Seats a front motor in the open top of a toy drone's pod. Datum: pod rim z = 0, motor axis, x away from the body; mm.
- Motor: 7 × 20 can, front face at z = 8.1, shaft up, 0.27 N thrust, 3 mN m stalled; needs cooling air.
- Pod bore: radius 7.55 at z = −7.2, opening 1° upward. Ledges at z = −1.1, at ±25° and ±155°.
- Pod windows at ±90°: 6 wide, z −16.4 to −8.7.
- Lead notch at 180°: 2.2 wide at its foot, z = −6.9, 2.4 at the rim. Keep its lowest 3 open.
- A removable collar sits on top: 1.8 high, bore radii 6.7 along x and 6.95 along y, with two keys, 2.2 wide, that reach in to radius 5.5 at ±60°. Hold it, in one position only.
- Fitted without tools or glue; 200,000 a year.

ABS, injection moulded, is stiff enough for a press fit and can still flex as a snap hook. The sleeve surrounds 14.6 mm of the can: a 6.98 mm band centres it and three crush ribs on a 6.90 mm bore hold it. A 1.1 mm end lip takes the thrust, and four slots let air reach the can.

The flange rests on the ledges. Four webs press 0.025 mm into the bore's taper, so the holder does not rattle. Two hooks, 1.15 mm thick at the root and 7.7 mm long to the catch, engage in the windows. They bend about 0.5 mm on the way in. Their section is curved like the flange's edge, with its inner corners 0.75 mm from the neutral axis, so the strain is 3 × 0.75 × 0.5 / 7.7² = 1.9%, just under the 2 to 3% at which ABS yields. A key fills the top of the notch and leaves 3.3 mm for the leads.

Fins of 6.6 mm radius centre the collar, and two barbs reach 0.4 mm over it. A sill closes the gaps between the outer fins, and two shields close those toward the body, so the collar's keys fit only at ±60°.

The model, in CadQuery:

```python
"""Motor holder. Its origin lies in the top of the flange, which closes the pod."""

import math
import cadquery as cq

FRONT_FACE_Z = 52.6
WALL = 1.1
DRAFT, RIB_DRAFT = 1, 0.7
LEAN = math.tan(math.radians(DRAFT))
POD_R = 8.75
POD_WALL = 1.2
POD_TOP_Z = 44.5
POD_WIDEST_Z = 37.3
POD_WINDOW_Z = (28.1, 35.8)
POD_NOTCH_W = 2.2
MOTOR_L = 20
MOTOR_SEAT_D = 6.98
MOTOR_SEAT_L = 2.5
CRUSH_RIB_W, CRUSH_RIB_BORE = 0.6, 6.9  # three straight half-round ribs, formed by the same core pin, grip it
SLEEVE_R = 4.6
SLEEVE_MOUTH_D = 4.8
HOLDER_R = POD_R - POD_WALL - 0.1
HOLDER_TOP = FRONT_FACE_Z + WALL - POD_TOP_Z
HOLDER_BOTTOM, KEY_H = -6.5, 3.6
WEB_ANGLES, WEB_W, WEB_PRESS = (50, -50, 130, -130), 1.2, 0.025  # four webs are pressed into the pod's taper
SILL_R, SILL_SPAN = 6.45, 80  # closes the outer gaps between the fins; with the shields, it lets the guard's keys in one way only
FIN_R, FIN_W, FIN_ANGLES = 6.6, 1.3, (0, 40, -40, 80, -80, 120, -120, 180)
HOLDER_SLOT_ANGLES, HOLDER_SLOT_W = (20, -20, 100, -100), 1.5
SHIELD_ANGLES, SHIELD_SPAN, SHIELD_T, SHIELD_FREE = (122, 194), 44, 1, 2
HOOK_W, HOOK_T, HOOK_BARB, HOOK_LEAD = 3.6, 1, 0.55, 1.9
HOOK_ROOM = 0.1  # under the window's lintel at the catch's root; its slope doubles that at the tip
HOOK_CATCH = POD_WINDOW_Z[1] - HOOK_ROOM - POD_TOP_Z
BARB_R, BARB_W, BARB_ANGLES, BARB_SLOPE = 7.1, 1.2, (0, 180), 25  # the guard's collar snaps over these
COLLAR_H = 1.8
COLLAR_BORE = (6.7, 6.95)  # oval, so that it can stretch over the barbs


def block(x0, x1, width, z0, z1, draft=-RIB_DRAFT):
    """A rib or blade from x0 to x1 at z0, which narrows toward z1 by the draft or widens if it is negative."""
    high = abs(z1 - z0)
    inset = high * math.tan(math.radians(draft))
    base = cq.Plane(origin=(x0, 0, z0), xDir=(1, 0, 0), normal=(0, z0 - z1, 0))
    return cq.Workplane(base).wedge(
        x1 - x0, high, width, inset, inset, x1 - x0 - inset, width - inset, centered=(False, False, True)
    )


def around(shape, angles):
    turned = cq.Workplane()
    for angle in angles:
        turned.add(shape.rotate((0, 0, 0), (0, 0, 1), angle))
    return turned.combine()


def sector(outline, span, middle=0):
    """An outline in radius and z, turned through span degrees about the bearing middle."""
    return (
        cq.Workplane("XZ")
        .polyline(outline)
        .close()
        .revolve(span, (0, 0, 0), (0, 1, 0))
        .rotate((0, 0, 0), (0, 0, 1), middle - span / 2)
    )


def motor_bore(length, first_rib):
    """From the motor's face backward: the mouth in the end lip, the seat, the drafted bore with its ribs, and a lead-in."""
    seat_r, mouth_r = MOTOR_SEAT_D / 2, SLEEVE_MOUTH_D / 2
    end_r = seat_r + (length - MOTOR_SEAT_L) * LEAN
    ribs = (
        cq.Workplane("XY")
        .polarArray((CRUSH_RIB_BORE + CRUSH_RIB_W) / 2, first_rib, 360, 3)
        .circle(CRUSH_RIB_W / 2)
        .extrude(length - MOTOR_SEAT_L / 2)
    )
    return (
        cq.Workplane("XZ")
        .polyline([
            (0, -3), (mouth_r, -3), (mouth_r, 0), (seat_r, 0), (seat_r, MOTOR_SEAT_L),
            (end_r, length - 0.3), (end_r + 0.1, length), (end_r + 0.25, MOTOR_L), (0, MOTOR_L),
        ])
        .close()
        .revolve(360, (0, 0, 0), (0, 1, 0))
        .cut(ribs)
    )


def holder_slots():
    return around(block(2.8, SLEEVE_R + 0.1, HOLDER_SLOT_W, HOLDER_TOP - WALL - 0.8, HOLDER_BOTTOM - 1), HOLDER_SLOT_ANGLES)


def barb_windows(top):
    return around(block(FIN_R + 0.02, FIN_R + 0.92, BARB_W, top, -KEY_H - 1), BARB_ANGLES)


def holder_hook():
    inner, catch, tip = HOLDER_R - HOOK_T, HOOK_CATCH, HOOK_CATCH - HOOK_LEAD
    outline = [
        (inner - 0.15, -WALL), (inner, tip), (HOLDER_R - 0.1, tip), (HOLDER_R + HOOK_BARB, catch - 0.5),
        (HOLDER_R + HOOK_BARB, catch - 0.1), (HOLDER_R + 0.09, catch), (HOLDER_R, -WALL),
    ]
    return sector(outline, 90).intersect(block(0, 2 * HOLDER_R, HOOK_W, 0, tip - 1, RIB_DRAFT))


def holder_web():
    """Its edge follows the pod's bore, and ends in a lead-in."""
    top = -0.3
    bore = POD_R - POD_WALL + LEAN * (POD_TOP_Z + top - POD_WIDEST_Z)
    web = block(SLEEVE_R - 0.4, bore + WEB_PRESS, WEB_W, top, HOLDER_BOTTOM, DRAFT)
    return web.faces("<Z").edges(">X").chamfer(0.5)


face = HOLDER_TOP - WALL
holder = (
    cq.Workplane("XZ")
    .polyline([
        (0, HOLDER_BOTTOM), (SLEEVE_R + 0.08, HOLDER_BOTTOM), (SLEEVE_R + 0.13, -WALL), (HOLDER_R, -WALL),
        (HOLDER_R, 0), (SLEEVE_R + 0.1, 0), (SLEEVE_R, HOLDER_TOP), (0, HOLDER_TOP),
    ])
    .close()
    .revolve(360, (0, 0, 0), (0, 1, 0))
)

# Fins, which centre the guard's collar, a sill between the outer ones, and two shields toward the body
holder = holder.union(around(block(SLEEVE_R - 0.8, FIN_R, FIN_W, 0, HOLDER_TOP - 0.4, RIB_DRAFT), FIN_ANGLES))
holder = holder.union(
    sector([(SLEEVE_R - 0.5, 0), (SILL_R, 0), (SILL_R - 0.03, COLLAR_H - 0.2), (SLEEVE_R - 0.5, COLLAR_H - 0.2)], SILL_SPAN)
)
outer, top, root = FIN_R - 0.25, face - 1, face - 1 - SHIELD_FREE
shield = [
    (SLEEVE_R - 0.5, 0), (outer + top * LEAN, 0), (outer, top), (outer - SHIELD_T, top),
    (outer - SHIELD_T - 0.05, root), (SLEEVE_R - 0.5, root),
]
for angle in SHIELD_ANGLES:
    holder = holder.union(sector(shield, SHIELD_SPAN, angle + SHIELD_SPAN / 2))
holder = holder.cut(
    cq.Workplane("XZ")
    .polyline([(SLEEVE_R, HOLDER_TOP + 0.5), (FIN_R + 1, face - 1.2), (FIN_R + 1, HOLDER_TOP + 0.5)])
    .close()
    .revolve(360, (0, 0, 0), (0, 1, 0))
)

# Webs that stand tight in the pod, a key that closes its notch, and two hooks that catch in its windows
holder = (
    holder.union(around(holder_web(), WEB_ANGLES))
    .union(block(-POD_R, 0.3 - HOLDER_R, POD_NOTCH_W + 0.1, 0, -KEY_H, RIB_DRAFT))
    .union(around(holder_hook(), (90, -90)))
)

# Barbs over the collar, moulded through windows in the flange
holder = holder.cut(barb_windows(0.1))
root = FIN_R - 0.2
low, tip = (COLLAR_H + (r - COLLAR_BORE[0]) * math.tan(math.radians(BARB_SLOPE)) for r in (root, BARB_R))
barb = (
    cq.Workplane("XZ")
    .polyline([(root, low), (BARB_R, tip), (BARB_R, tip + 0.4), (root, low + 2.6)])
    .close()
    .extrude(BARB_W / 2, both=True)
)
holder = holder.union(around(barb, BARB_ANGLES))

# Seat for the can, and cooling slots
seat = motor_bore(face - HOLDER_BOTTOM, 0).rotate((0, 0, 0), (0, 1, 0), 180).translate((0, 0, face))
holder = holder.cut(seat).cut(holder_slots())

result = holder
```
